The lid of a robot's cargo room is a 3 mm ABS skin over a flat ABS liner, and needs stiffening between its hinged end and its latch. Let x run back from the wall at the hinged end, and z up from the liner. The skin's inner face is 50 mm up; at the tail it curves down with a radius of 67 mm to meet x = 492. A striker block, 32 mm wide and 30 long, is centred at x = 452 and must be held from both sides by a pair of these parts. When the lid is shut, its seal pushes up with about 80 N near the middle, while hinges and striker hold it down 459 mm apart. The inside of the lid stays dry. There are 80 to make each year.

The seal's 80 N near mid-span bend the lid with about 9 N m. I let the pair take all of it, 4.5 N m each.

A rib as high as the room allows, 50 mm, is stiff even in 3 mm sheet, so I laser-cut it from the same ABS as skin and liner, and it bonds to both with solvent. It runs 467 mm from the end wall to the far end of the striker block, so the latch's pull goes straight into it. At the tail its top has the skin's curve, moved 1.5 mm toward the end wall: the gap grows from nothing to 1 mm where the rib ends, still 34 mm high.

Three slots, 64 × 26 mm, lie at mid-height. They take out a fifth of the sheet but only about a seventh of the bending stiffness. At a slot the stress is 4.5 N m / 1074 mm³ = 4 MPa, little for ABS.

The part in FreeCAD (millimetres):

```python
"""Centre rib. Two of them hold the striker block between them.

Drawn flat: the end wall is at X = 88 and the tail lies toward -X, so the brief's x is 88 - X; its z is Y here.
"""

import math

import FreeCAD as App
import Part
from FreeCAD import Vector

FRONT = 1
REAR = -1
WALL = 3  # formed and laser-cut plastics
SEAM_X = 95
ROOF_Z = 872
ROOF_REACH = {FRONT: 229, REAR: 502}
ROOF_EDGE_R = 70
LINER_Z = 816
WALL_X = 88
RIB_SLOT_X = (-241, -151, -61)
STRIKER_L = 30
CLAW_X = -364
CEILING_Z, LINER_TOP = ROOF_Z - WALL, LINER_Z + WALL
start = CLAW_X - STRIKER_L / 2
end = WALL_X

height = CEILING_Z - LINER_TOP

# The tail's top corner follows the roof edge until the tail is cut off at start
edge_r = ROOF_EDGE_R - WALL
edge_x = SEAM_X - ROOF_REACH[REAR] + WALL + 1.5 + edge_r
edge_y = height - edge_r
tail_angle = math.acos((start - edge_x) / edge_r)
mid_angle = (math.pi / 2 + tail_angle) / 2

roof_start = Vector(edge_x, height, 0)
roof_mid = Vector(edge_x + edge_r * math.cos(mid_angle), edge_y + edge_r * math.sin(mid_angle), 0)
roof_end = Vector(start, edge_y + edge_r * math.sin(tail_angle), 0)

outline = Part.Wire([
    Part.LineSegment(Vector(start, 0, 0), Vector(end, 0, 0)).toShape(),
    Part.LineSegment(Vector(end, 0, 0), Vector(end, height, 0)).toShape(),
    Part.LineSegment(Vector(end, height, 0), roof_start).toShape(),
    Part.Arc(roof_start, roof_mid, roof_end).toShape(),
    Part.LineSegment(roof_end, Vector(start, 0, 0)).toShape(),
])
rib = Part.Face(outline).extrude(Vector(0, 0, WALL))


def slot(x, y, length, width):
    r = width / 2
    c = length / 2 - r
    wire = Part.Wire([
        Part.LineSegment(Vector(x - c, y - r, 0), Vector(x + c, y - r, 0)).toShape(),
        Part.Arc(Vector(x + c, y - r, 0), Vector(x + c + r, y, 0), Vector(x + c, y + r, 0)).toShape(),
        Part.LineSegment(Vector(x + c, y + r, 0), Vector(x - c, y + r, 0)).toShape(),
        Part.Arc(Vector(x - c, y + r, 0), Vector(x - c - r, y, 0), Vector(x - c, y - r, 0)).toShape(),
    ])
    return Part.Face(wire).extrude(Vector(0, 0, WALL))


for x in RIB_SLOT_X:
    rib = rib.cut(slot(x, height / 2, 64, 26))

result = rib
Part.show(result)
```
